This cover closes the top of a serving robot's round base and holds its range sensors. Datum: centre of the steel deck's top face; mm.

- It lies on the deck (radius 208), with M3 threads at ±70, 112 ahead, and ±190, 4 behind.
- A lidar, diameter 54, stands through it 168 ahead. Its beam, 8 up, needs a free view of 110 degrees to each side. Its bracket's four M4 screws end level with the deck's top at ±48, 150 and 186 ahead; the cover leaves their tips free.
- Behind that view it closes the gap up to the skirt's hem, radius 241, 23 up. Electronics stand through its middle.
- Lower covers hang from it by twelve 4.2 screws from below, 220 out and 50 down: at 19 and 54 degrees each side of ahead and astern, and 12 each side of abeam.
- Three sensors hang by ears 56 apart, 224 out and 12 down, and look out 21 down. Ahead: two 12 mm mouths, 24 apart. At 37.5 degrees each side: two of 11 x 14, 21 apart.
- Radius at most 260.

A shallow round tray turned upside down meets most of this: a floor 3 mm thick on the deck and a band of 249 mm radius hanging round it. Moulding in ABS lets the sensor bosses and cover mounts grow from the same piece. The openings in the band face forward, so slides form them, and the angled pairs run straight ahead too, with the slide.

The floor's top lies 3 mm up, which leaves the beam 5 mm above it. The raised rear begins about 124 degrees from ahead as seen from the lidar, so it stays out of the view. Its middle is open for the electronics.

Twelve hollow legs reach down to the covers' screws. They are cored from above, because solid pegs of 11.5 mm would cool slowly and sink. The openings lie under the skirt's hem.

The lidar has a 60 mm hole, 3 mm clear all round. Four countersunk screws hold the floor to the deck, with no heads in the beam's way.

CAD program (build123d, mm):

```python
"""Base top. The origin lies on the ground, 240 below the centre of the deck's top face; ahead is -y, and z points up."""

import math
from build123d import *

WALL = 3  # thickness of the floor and the band
SEAM = 0.6  # gap between neighbouring covers
DRAFT = 1
ROOT_R = WALL / 2
THIN_ROOT_R = 1.2
LOOP_ROWS = [(496, 166, 166), (512, 173, 187), (545, 205, 209), (595, 285, 228), (670, 330, 242), (780, 340, 247), (900, 340, 250), (985, 335, 251),
             (1065, 320, 237), (1128, 300, 219), (1168, 220, 176), (1191, 115, 108), (1199, 45, 45), (1200, 20, 20)]
NECK_Z = LOOP_ROWS[0][0]
SKIRT_ROWS = [(241, 263), (236, 296), (221, 343), (200, 394), (178, 440), (168, 470), (166, NECK_Z - SEAM)]
HEM_R, HEM_Z = SKIRT_ROWS[0]
BAND_R, BAND_Z, BASE_TOP_Z, SHOULDER_R = 249, 196, 243, 12
PLATEAU = [(112, -100), (258, 132), (258, 260)]  # raised rear of the base top, behind the lidar's fan
RANGER_Z, RANGER_ANGLE = 219, 37.5
SONAR_D, SONAR_MOUTH, SONAR_PITCH = 12, 17, 24
IR_HOLE, IR_PITCH = (11, 14), 21
RANGER_SCREW_R, RANGER_SCREW_X, RANGER_EAR_Z = 224, 28, 228
TAB_R, TAB_Z = 220, 187  # tabs by which the covers hang from the base top
END_TAB_ANGLES, SIDE_TAB_ANGLES = (-54, -19, 19, 54), (-12, 12)
DECK_SCREWS = [(x * s, y) for s in (-1, 1) for x, y in ((70, -112), (190, 4))]
LIDAR_Y = -168
LIDAR_D = 56
LIDAR_BRACKET_HOLES = (96, 36)
ON_FLOOR = (Align.CENTER, Align.CENTER, Align.MIN)
PILOT = {2.2: 1.75, 2.9: 2.3, 3.5: 2.8, 4.2: 3.35}  # for screws that form their thread


def around(radius, angle):
    """A place in plan, at an angle from straight ahead toward +x."""
    return radius * math.sin(math.radians(angle)), -radius * math.cos(math.radians(angle))


def across(y):
    """The plane at y whose own x and y are the robot's x and z; it looks ahead."""
    return Plane.XZ.offset(-y)


def peg(d, length, taper=0.6):
    """A drafted round that grows from d at z = 0."""
    with BuildPart() as part:
        Cone(d / 2, d / 2 + length * math.tan(math.radians(taper)), length, align=ON_FLOOR)
    return part.part


def bosses(seats, screw, length, room=None):
    """Screw bosses that start on their seats and run, cored all the way, into the wall round this room."""
    with BuildPart() as part:
        with Locations(*seats):
            add(peg(2 * screw, length))
            add(peg(PILOT[screw], length, -0.55), mode=Mode.SUBTRACT)
        if room:
            add(room, mode=Mode.INTERSECT)
    return part.part


def edges_at(part, z):
    """The edges that lie level at this height."""
    return part.edges().filter_by(lambda edge: all(abs((edge @ t).Z - z) < 0.001 for t in (0, 0.3, 0.6, 1)))


def plateau(inset, z):
    with BuildSketch(Plane.XY.offset(z)) as outline:
        Polygon(*PLATEAU, *((-x, y) for x, y in PLATEAU[::-1]), align=None)
        fillet(outline.vertices(), 40)
        if inset:
            offset(amount=-inset)
    return outline.sketch


def base_top_body(inset):
    with BuildPart() as raised:
        with Locations((0, 0, 225)):
            Cone(HEM_R + 4 - inset, HEM_R - inset, HEM_Z - 225 - inset, align=ON_FLOOR, rotation=(0, 0, 90))
        loft([plateau(inset, 220), plateau(inset + 2, HEM_Z + 5)], mode=Mode.INTERSECT)
        fillet([raised.edges().sort_by_distance((side * HEM_R, 85, BASE_TOP_Z))[0] for side in (-1, 1)], ROOT_R + WALL + 0.5 - inset)
    with BuildPart() as body:
        with Locations((0, 0, BAND_Z)):
            Cone(BAND_R - inset, BAND_R - 2 - inset, BASE_TOP_Z - BAND_Z - inset, align=ON_FLOOR, rotation=(0, 0, 90))
        fillet(body.edges().sort_by(Axis.Z)[-1], SHOULDER_R - inset)
        add(raised.part)
        if not inset:
            fillet(body.edges(Select.NEW), ROOT_R)
    return body.part


TAB_ANGLES = [turn + a for turn, angles in zip((0, 90, 180, 270), (END_TAB_ANGLES, SIDE_TAB_ANGLES) * 2) for a in angles]
RANGER_SEATS = [Rot(0, 0, a) * Pos(x, -RANGER_SCREW_R, RANGER_EAR_Z) for a in (0, -RANGER_ANGLE, RANGER_ANGLE) for x in (-RANGER_SCREW_X, RANGER_SCREW_X)]


def disc(d, thick):
    with BuildPart() as part:
        Cylinder(d / 2, thick, align=ON_FLOOR)
    return part.part


room, seats = base_top_body(WALL - 0.5), [Pos(*around(TAB_R, a), TAB_Z + WALL) for a in TAB_ANGLES]
with BuildPart() as legs:  # hollow legs that end in the covers' screw bosses
    with Locations(*seats):
        add(peg(11.5, 80, DRAFT))
    add(room + Pos(0, 0, TAB_Z) * disc(2 * HEM_R, 20), mode=Mode.INTERSECT)
with BuildPart() as hollow:
    add(base_top_body(WALL))
    fillet(edges_at(hollow, HEM_Z - WALL), ROOT_R)
with BuildPart() as top:
    add(base_top_body(0))
    add(hollow.part, mode=Mode.SUBTRACT)
    with BuildSketch(Plane.XY.offset(HEM_Z)):  # opening round the electronics
        add(plateau(12, 0))
        Circle(TAB_R - 10, mode=Mode.INTERSECT)
    extrude(amount=-WALL, taper=-3, mode=Mode.SUBTRACT)
    add(legs.part)
    fillet(top.edges(Select.LAST).filter_by(GeomType.CIRCLE).filter_by_position(Axis.Z, BAND_Z, HEM_Z), THIN_ROOT_R)
    with Locations(*seats):
        add(peg(PILOT[4.2], 12, -0.55), mode=Mode.SUBTRACT)
        with Locations((0, 0, 11)):
            add(peg(7.6, 70, DRAFT), mode=Mode.SUBTRACT)
    add(bosses(RANGER_SEATS, 2.9, 20, room))
    with Locations((0, LIDAR_Y, BASE_TOP_Z)):
        Hole(LIDAR_D / 2 + 2, 5)
        with GridLocations(*LIDAR_BRACKET_HOLES, 2, 2):
            Hole(3, 5)  # over the screws' tips
    with Locations(*((x, y, BASE_TOP_Z) for x, y in DECK_SCREWS)):
        CounterSinkHole(1.9, 3.4, 5, 90)
    with Locations(*(across(-BAND_R).location * Pos(x, RANGER_Z) for x in (-SONAR_PITCH / 2, SONAR_PITCH / 2))):
        CounterSinkHole(SONAR_D / 2, SONAR_MOUTH / 2 + 1.5, 8, 110)
    for x, y in (around(BAND_R - 2, side * RANGER_ANGLE + k * math.degrees(IR_PITCH / 2 / BAND_R)) for side in (-1, 1) for k in (-1, 1)):
        with BuildSketch(across(y + 8)), Locations((x, RANGER_Z)):  # they run straight ahead, with the slide
            RectangleRounded(IR_HOLE[0] * math.cos(math.radians(RANGER_ANGLE)), IR_HOLE[1], 1)
        extrude(amount=18, taper=-DRAFT, mode=Mode.SUBTRACT)

result = top.part
```
